This crank drives the arm's elbow through a link. Measure inward from the reducer's output face, and outward from the shoulder axis.

The reducer has an 80 mm spigot 5 mm long, ten M12 bolts on a 118 mm circle that reach 20 mm past the face, and a 10 mm pin at 59 mm radius. The link's eye, 32 mm wide, is centred 36 mm inward at 248 mm radius, on a 20 mm pin with a 30 mm head outboard and an M16 nut inboard, which the arm never swings over. A bearing race of 70 mm bore sits from 45 to 80 mm inward and takes 43 kN midway along its inner 25 mm. Round it, the upper arm's 130 mm hub comes to 47 mm; the arm's flank passes at 67 mm. Outboard, 5 mm is free inside 128 mm radius, and 33 mm from 136 mm outward. There an M8 screw, 149 mm from the axis, serves as the zero mark; its head is 8 mm high.

A 76 x 40 mm end buffer faces down, 72 mm below the centre line at 175 mm radius and 36 mm inward, on two M6 screws 44 mm apart. Torque peaks at 4,000 Nm, link force at 40 kN. 300 a year.

Torque, link force and buffer blows (4,000 / 0.175 = 23 kN) all meet in one piece, so I cast it in ductile iron, in sand, with a core in the fork.

The link's eye runs in a 36 mm fork, so the pin is held on both sides. The outer prong is 35 mm thick and takes the pin's head. The inner one is 11 mm and ends 65 mm inward, 2 mm clear of the arm's flank. The pin's nut clamps on that face, and two sand-cast faces, each a millimetre or more out, could use up the 2 mm. So this face and the hub's rim beside it are cast 3 mm proud and milled to 65 mm, and only the arm's flank can still take from the 2 mm. The zero screw would run as close: on a boss left rough 23 mm outboard, its head would reach 23 + 8 = 31 mm, 2 mm from a cast wall. So its boss on the outer prong is milled down to 20 mm; the head then reaches 28 mm, which leaves it 5 mm.

A stub on the hub carries the race. It is cored out to 44 mm, and at the outer end of its seat 43 kN × 22.5 mm / 28,400 mm³ is 34 MPa. A ring-shaped recess round the stub, with its floor 40 mm inward, leaves 7 mm to the arm's hub. The same 40 mm gives the reducer's bolts threads 23 mm deep.

Under the crank a pad, 80 x 44 mm, backs the whole buffer. Cast flat at its final height, it wouldn't leave the sand: it would have no draft, and toward the hub the crank's flanks would reach up to 3 mm below it on both sides. So the pad is cast with 1.5° of draft and 3 mm of stock, and milled flat 72 mm below the centre line, right across the crank.

CAD program (CadQuery, mm):

```python
"""Crank. The shoulder axis is Y, and inward is +Y; the reducer's output face lies at y = -135. The link's pin is at x = -248, and +Z is up."""

import math
import cadquery as cq

CRANK_LENGTH = 248
STOCK, DRAFT, LEAD_IN = 3, 1.5, 0.5
PRESS = 0.04
COARSE = {6: 1, 8: 1.25, 12: 1.75}
CENTRE = [(0, 0)]
MARK = (3, 1.5)  # diameter and depth of a zero mark; two face each other across a joint at its zero
OVER = 0.5  # how far a cutter starts above its face


def polar(r, angle, at=(0, 0)):
    return at[0] + r * math.cos(math.radians(angle)), at[1] + r * math.sin(math.radians(angle))


def bolt_circle(d, count, start=0, at=(0, 0)):
    return [polar(d / 2, start + 360 * k / count, at) for k in range(count)]


def oblong(u0, u1, v0, v1, r):
    return [(u0 + r, v0 + r, r), (u1 - r, v0 + r, r), (u1 - r, v1 - r, r), (u0 + r, v1 - r, r)]


def trace(outline, inset=0):
    """Start, middle and end of each arc of an outline; tangents join one arc to the next."""
    arcs = [(u, v, r - inset) for u, v, r in outline]
    normals = [
        math.degrees(math.atan2(b[1] - a[1], b[0] - a[0]) - math.acos((a[2] - b[2]) / math.dist(a[:2], b[:2])))
        for a, b in zip(arcs, arcs[1:] + arcs[:1])
    ]
    runs = []
    for k, (u, v, r) in enumerate(arcs):
        sweep = (normals[k] - normals[k - 1]) % 360 - (360 if r < 0 else 0)
        runs.append([polar(r, normals[k - 1] + sweep * t, (u, v)) for t in (0, 0.5, 1)])
    return runs


def wire(outline, level, inset=0):
    """An outline (centre x, centre z, radius; negative if hollow) as a wire of arcs joined by tangents."""
    runs = trace(outline, inset)
    path = cq.Workplane("XZ", origin=(0, level, 0)).moveTo(*runs[-1][2])
    for start, middle, end in runs:
        path = path.lineTo(*start).threePointArc(middle, end)
    return path.close().val()


def turned(profile, plane="XY"):
    """A solid of revolution from (radius, height) corners."""
    return cq.Workplane(plane).polyline(profile).close().revolve(360, (0, 0, 0), (0, 1, 0))


def drafted(outline, start, end, parting, draft=DRAFT):
    """A cast body between two heights. It has its outline at the parting and leans in both ways."""
    levels = [start, parting, end] if start < parting < end else [start, end]
    wires = [wire(outline, w, abs(w - parting) * math.tan(math.radians(draft))) for w in levels]
    return cq.Workplane(obj=cq.Solid.makeLoft(wires, True))


def bored(d, depth):
    """A flat-bottomed bore with a lead-in; its z axis stands out of the face."""
    r = d / 2
    return turned([(0, OVER), (r + LEAD_IN, OVER), (r + LEAD_IN, 0), (r, -LEAD_IN), (r, -depth), (0, -depth)], "XZ")


def drilled(d, depth, pilot=0, deep=0):
    """A drilled hole, or a wider hole with its deeper pilot hole."""
    step = [(pilot / 2, -depth), (pilot / 2, -deep)] if pilot else []
    tip = (0, -(deep or depth) - (pilot or d) / 2 * math.tan(math.radians(20)))
    return turned([(0, OVER), (d / 2, OVER), (d / 2, -depth), *step, tip], "XZ")


def tapped(d, depth):
    return drilled(d, depth, d - COARSE[d], depth + 3 * COARSE[d])


def reamed(d, depth):
    return drilled(d, depth, round(d - 0.3, 1), depth + 1)


def placed(tool, face, spots=CENTRE):
    """Copies of a cutter at spots of a face."""
    return face.pushPoints(spots).eachpoint(lambda loc: tool.val().moved(loc), True)


OUTPUT_Y = 135
CHEEK_R = 128
CARRIER_PILOT = 80
CARRIER_BOLTS = bolt_circle(118, 10)
CARRIER_DOWEL = [(0, 59)]
NEEDLE_BEARING, NEEDLE_RACE, HUB_SEAL = (80, 95, 25), (70, 80, 35), (80, 95, 8)  # NK 80/25 on IR 70x80x35
HUB_NOSE = -88
NEEDLE_Y = HUB_NOSE + HUB_SEAL[2] + NEEDLE_BEARING[2]
BUFFER_SCREWS = (-22, 22)
LINK_Y, EYE_HALF, FORK_HALF, PRONG_IN = -99, 16, 18, -70
CRANK_OUT = -152
CRANK_CORE = 44
PIN_D, PIN_HEAD, PIN_SPACER = 20, 30, 3
CRANK_PIN = (-CRANK_LENGTH, 0)
CRANK_OUTLINE = [(0, 0, 101), (-215, 104, -60), (-256, 4, 40), (-256, -10, 40)]
CRANK_STUD, CRANK_BUFFER_X, CRANK_BUFFER_Z = (-149, 8), -175, -72

# casting
prong = (
    drafted(CRANK_OUTLINE, CRANK_OUT, -132, LINK_Y)
    .faces("<Y").edges().fillet(5)
    .cut(turned([(0, -125), (CHEEK_R, -125), (CHEEK_R + 10, -160), (0, -160)]))
)
hub_face = cq.Workplane("XZ", origin=(0, -130, 0)).circle(96).extrude(OUTPUT_Y + STOCK - 130, taper=DRAFT)
stub = (  # stub for the needle bearing
    cq.Workplane("ZX", origin=(0, -75, 0))
    .circle((NEEDLE_RACE[0] + 6.5) / 2)
    .extrude(NEEDLE_Y + STOCK + 75, taper=DRAFT)
)
mark_boss = drafted(
    oblong(CRANK_STUD[0] - 13, CRANK_STUD[0] + 11, -8, 42, 4), CRANK_OUT - 3 - STOCK, -145, -145, draft=5
)
buffer_pad = drafted(
    oblong(CRANK_BUFFER_X - 40, CRANK_BUFFER_X + 40, CRANK_BUFFER_Z - STOCK, -40, 2), LINK_Y - 22, LINK_Y + 22, LINK_Y
)
fork = (
    cq.Workplane("XZ", origin=(0, LINK_Y + FORK_HALF, 0))
    .polyline([(-320, -80), (-222, -80), (-212, -46), (-110, -30), (-75, 110), (-320, 110)])
    .close()
    .extrude(2 * FORK_HALF)
    .edges(cq.selectors.NearestToPointSelector((-212, LINK_Y, -46))).fillet(8)
    .edges(cq.selectors.NearestToPointSelector((-110, LINK_Y, -30))).fillet(20)
)
core = cq.Workplane("XZ", origin=(0, -40, 0)).circle(CRANK_CORE / 2).extrude(105)  # the hub is cored out
groove = (
    turned([(38.5, PRONG_IN + STOCK + 1), (39.2, -95), (76, -95), (79, PRONG_IN + STOCK + 1)])
    .faces("<Y").edges(cq.selectors.RadiusNthSelector(0)).fillet(4)
    .faces("<Y").edges(cq.selectors.RadiusNthSelector(-1)).fillet(6)
)

casting = (
    drafted(CRANK_OUTLINE, -132, PRONG_IN + STOCK, LINK_Y)
    .union(prong)
    .union(hub_face)
    .union(stub)
    .union(mark_boss)
    .union(buffer_pad)
    .cut(fork)
    .cut(core)
    .cut(groove)
)

# inner prong and hub rim: milled all round the stub; the pin's nut clamps on it
p = casting.cut(cq.Workplane("ZX", origin=(0, PRONG_IN, 0)).circle(300).circle(60).extrude(STOCK + OVER))

# reducer face, carrier pilot, carrier bolts and carrier dowel
output = cq.Workplane("XZ", origin=(0, -OUTPUT_Y, 0))
p = (
    p.cut(output.circle(103).extrude(STOCK + OVER))
    .cut(placed(bored(CARRIER_PILOT, 6), cq.Workplane("XZ", origin=(0, -OUTPUT_Y, 0))))
    .cut(placed(tapped(12, 23), cq.Workplane("XZ", origin=(0, -OUTPUT_Y, 0)), CARRIER_BOLTS))
    .cut(placed(reamed(10, 12), cq.Workplane("XZ", origin=(0, -OUTPUT_Y, 0)), CARRIER_DOWEL))
)

# pin head bore and spacer seat, pin bore
PIN_SEAT = LINK_Y + EYE_HALF + PIN_SPACER
p = p.cut(
    placed(bored(PIN_HEAD, PIN_SEAT - CRANK_OUT), cq.Workplane("XZ", origin=(0, CRANK_OUT, 0)), [CRANK_PIN])
).cut(placed(reamed(PIN_D, 12), cq.Workplane("XZ", origin=(0, PIN_SEAT, 0)), [CRANK_PIN]))

# zero mark's boss and its tapped hole
p = p.cut(
    cq.Workplane("XZ", origin=(CRANK_STUD[0] - 1, CRANK_OUT - 3, 17)).rect(26, 52).extrude(STOCK + OVER)
).cut(placed(tapped(8, 16), cq.Workplane("XZ", origin=(0, CRANK_OUT - 3, 0)), [CRANK_STUD]))

# stub end and race seat
race_r = (NEEDLE_RACE[0] + PRESS) / 2
p = p.cut(cq.Workplane("ZX", origin=(0, NEEDLE_Y, 0)).rect(84, 84).extrude(STOCK + OVER)).cut(
    turned([
        (race_r - LEAD_IN - OVER, NEEDLE_Y + OVER),
        (race_r, NEEDLE_Y - LEAD_IN),
        (race_r, NEEDLE_Y - NEEDLE_RACE[2]),
        (42, NEEDLE_Y - NEEDLE_RACE[2]),
        (42, NEEDLE_Y + OVER),
    ])
)

# buffer face: right across, as the flanks reach below it toward the hub
p = p.cut(
    cq.Workplane("XY", origin=(CRANK_BUFFER_X, (CRANK_OUT + PRONG_IN) / 2, CRANK_BUFFER_Z))
    .rect(84, PRONG_IN - CRANK_OUT + 2)
    .extrude(-(STOCK + 1 + OVER))
)

# buffer screws
buffer_face = cq.Workplane(cq.Plane((CRANK_BUFFER_X, LINK_Y, CRANK_BUFFER_Z), (1, 0, 0), (0, 0, -1)))
p = p.cut(placed(tapped(6, 14), buffer_face, [(x, 0) for x in BUFFER_SCREWS]))

# zero mark on the hub
p = p.cut(placed(drilled(*MARK), cq.Workplane("XY", origin=(0, 9 - OUTPUT_Y, 100.5))))

result = p
```
